Inside a motor's encoder, dust must be kept from a turning glass disc, and an infrared lamp must shine through the disc's track. One part does both. z = 0 is the rear face of the bearing bracket's hub (33 mm outside, 21 bore), with +z to the rear.

- Disc: 26 mm across, front face at z = 6.3, track at radius 10.9. Its hub turns at radius 7.
- Circuit board: front face at z = 8.8.
- Lamp: 4 mm body with a 4.8 mm rim, 0.8 thick. The lens ends 2.8 mm above the rim's top. Two 0.45 mm legs, 2.54 apart, run outward from its foot to the board.
- Surrounding base: 33.15 mm bore with three ribs that narrow it to 33, top at z = 1, with a slot 3.3 mm wide that reaches radius 18.7, 90° round from the lamp. It fixes the lamp's angle.
- 100,000 a year.

Ring and lamp holder are moulded in one piece of PBT with 30% glass, with 1° of draft, so the lamp's place needs no second part. The lug, the lamp's pocket and the channel for its legs have 0.5°, as straight sides would rub on the steel for their full depth when the part leaves the mould. The lug narrows to the rear and the other two widen to the foot; over 2.8 mm that is 0.02 mm a side, too little to loosen lamp or lug.

The ring is 32.9 mm outside with a 1.3 mm wall at its foot. It is 8.5 mm high, which leaves 0.3 mm under the board: a narrow gap for dust, but no contact that could lift the board.

The holder reaches inward to radius 7.5, 0.5 mm from the turning hub. Its rounded tip is concentric with the lamp and leaves at least 0.85 mm of wall round the rim's pocket. It ends at z = 5.6, 0.7 mm from the glass.

The lamp goes in from the foot. Its rim stops on a step at z = 2.8, which puts the lens level with the holder's top. A channel 3.5 mm wide at its roof leads the legs out under the ring's wall. Left empty, it would be an opening 1.8 mm high above the base, six times the gap under the board, and dust could pass under the lamp to the disc. So epoxy fills channel and pocket once the lamp is in, and also holds the lamp on its step. It is a paste, which doesn't run out of the channel's open end or past the lamp to the lens. It is wiped flush with the foot and with the ring's outside, where the base is only 0.125 mm away.

A lug 3 mm wide drops into the base's slot with 0.15 mm of play on each side and sets the angle. It doesn't hold the ring down: the foot is glued to the hub's face, or the ring could rise by 0.3 mm and touch the board.

CAD program (CadQuery, mm):

```python
"""Dust ring."""

import math
import cadquery as cq

DRAFT = 1
TRACK_R = 10.9
LUG_ANGLE = 90
RING_OD, RING_WALL, RING_H, LUG_W, LUG_OUT, LUG_H = 32.9, 1.3, 8.5, 3, 1.5, 2.5
HOLDER_W, HOLDER_H, HOLDER_TIP = 6.8, 5.6, 7.5
EMITTER_D = 4
EMITTER_RIM_D = 4.8
EMITTER_SEAT = 2.8
LEG_PITCH = 2.54


def tan(degrees):
    return math.tan(math.radians(degrees))


def emitter_pocket():
    """The room for the emitter and its legs, which lie along +x. It widens to the foot, and epoxy paste fills it once the emitter is in."""
    foot = cq.Vector(TRACK_R, 0, 0)
    body = cq.Solid.makeCone(EMITTER_D / 2 + 0.05 + HOLDER_H * tan(DRAFT / 2), EMITTER_D / 2 + 0.05, HOLDER_H, foot)
    rim = cq.Solid.makeCone(
        EMITTER_RIM_D / 2 + 0.1 + EMITTER_SEAT * tan(DRAFT / 2), EMITTER_RIM_D / 2 + 0.1, EMITTER_SEAT, foot
    )
    channel_end = RING_OD / 2 + 1
    channel = (
        cq.Workplane("XY")
        .center((TRACK_R + channel_end) / 2, 0)
        .rect(channel_end - TRACK_R, LEG_PITCH + 1 + 2 * EMITTER_SEAT * tan(DRAFT / 2))
        .extrude(EMITTER_SEAT, taper=DRAFT / 2)
    )  # the legs' channel
    return cq.Workplane(obj=body).union(cq.Workplane(obj=rim)).union(channel)


outside, inside, lean = RING_OD / 2, RING_OD / 2 - RING_WALL, RING_H * tan(DRAFT)
ring = (
    cq.Workplane("XZ")
    .polyline([(inside, 0), (outside, 0), (outside - lean, RING_H), (inside + lean, RING_H)])
    .close()
    .revolve(360, (0, 0, 0), (0, 1, 0))
)

holder_end = outside - RING_WALL / 2  # inside the ring's wall
holder = (
    cq.Workplane("XY")
    .moveTo(holder_end, HOLDER_W / 2)
    .lineTo(HOLDER_TIP + HOLDER_W / 2, HOLDER_W / 2)
    .threePointArc((HOLDER_TIP, 0), (HOLDER_TIP + HOLDER_W / 2, -HOLDER_W / 2))
    .lineTo(holder_end, -HOLDER_W / 2)
    .close()
    .extrude(HOLDER_H, taper=DRAFT)
)  # the emitter's holder

lug = (
    cq.Workplane("XY")
    .transformed(rotate=(0, 0, LUG_ANGLE))
    .center(outside + (LUG_OUT - RING_WALL / 2) / 2, 0)
    .rect(LUG_OUT + RING_WALL / 2, LUG_W)
    .extrude(LUG_H, taper=DRAFT / 2)
)  # the lug

result = ring.union(holder).union(lug).cut(emitter_pocket())
```
